The turning neck of a reception robot needs a fixed bearing carrier. Datum: the neck's axis and the top of a 4 mm steel bridge.
- Bridge: a 44.3 mm hole, and M4 threads at a radius of 26.5, at 26.9°, 153.1°, 210° and 330°, where 90° is forward.
- Two sealed bearings, 25 x 37 x 7. The shaft's shoulder and its clip set their outer faces at z 4 and z -23.
- A 5 mm pin in the shaft sweeps at z 5 to 10. It must meet the heads of the two forward screws, 50° either way.
- Under the bridge a motor's plate stands 24.5 behind the axis.
- Load: 50 N sideways, 198 above the bridge; the head and neck weigh 2 kg.
- Slow turning, indoors. 100 a year.

Both bearings must share one axis, so they sit in one turned piece, not in two plates. Aluminium 6061 is stiff enough and turns fast.

The barrel is 44 mm in diameter and drops through the bridge; a 62 mm flange, 4 mm thick, sits on top. A seat 7 mm deep in each end puts the bearings' middles 20 mm apart. The upper one then carries 50 x 217.5/20 = 544 N. Between the seats the bore narrows to 33 mm, which gives each outer ring a shoulder.

The seats are 37.02 mm wide, for rings that are bonded in, so no press force can distort the 3.5 mm wall. At a radius of 22 mm the barrel passes the motor's plate with 2.5 mm to spare.

Four plain 4.5 mm holes follow the bridge's threads. The heads of the forward two stand on the flange from z 4 to 8, in the pin's way, and serve as stops.

CAD program (CadQuery, mm):

```python
"""Neck housing."""

import math
import cadquery as cq

CLEAR = {3: 3.4, 4: 4.5, 5: 5.5, 6: 6.6, 8: 9}
HOUSING_D = 44
HOUSING_LOW = -23
HOUSING_TOP = 4
HOUSING_SCREW_R = 26.5
TURN_STOP = 50
STOP_HEAD = 7
NECK_BEARING = (25, 37, 7)
SEAT_PLAY = 0.02
STOP_PIN = (5, 24)
SEAT_R = (NECK_BEARING[1] + SEAT_PLAY) / 2
HOUSING = ([(21.5, HOUSING_LOW), (HOUSING_D / 2, HOUSING_LOW + 0.5), (HOUSING_D / 2, 0), (30.5, 0), (31, 0.5), (31, 3.5), (30.5, HOUSING_TOP)],
           [(19, HOUSING_LOW), (SEAT_R, HOUSING_LOW + 0.5), (SEAT_R, HOUSING_LOW + 7), (16.5, HOUSING_LOW + 7), (16.5, HOUSING_TOP - 7), (SEAT_R, HOUSING_TOP - 7), (SEAT_R, 3.5), (19, HOUSING_TOP)])


def circle_of(radius, *angles):
    return [(radius * math.cos(math.radians(a)), radius * math.sin(math.radians(a))) for a in angles]


def turned(outside, bore):
    return cq.Workplane("XZ").polyline(bore[::-1] + outside).close().revolve(360, (0, 0, 0), (0, 1, 0))


STOP_ANGLE = TURN_STOP + math.degrees(math.asin((STOP_PIN[0] + STOP_HEAD) / 2 / HOUSING_SCREW_R))
HOUSING_SCREWS = circle_of(HOUSING_SCREW_R, 90 - STOP_ANGLE, 90 + STOP_ANGLE, 210, 330)  # the shaft's pin meets the first two

screw_holes = cq.Workplane("XY").pushPoints(HOUSING_SCREWS).circle(CLEAR[4] / 2).extrude(HOUSING_TOP)
housing = turned(*HOUSING).cut(screw_holes)

result = housing
```
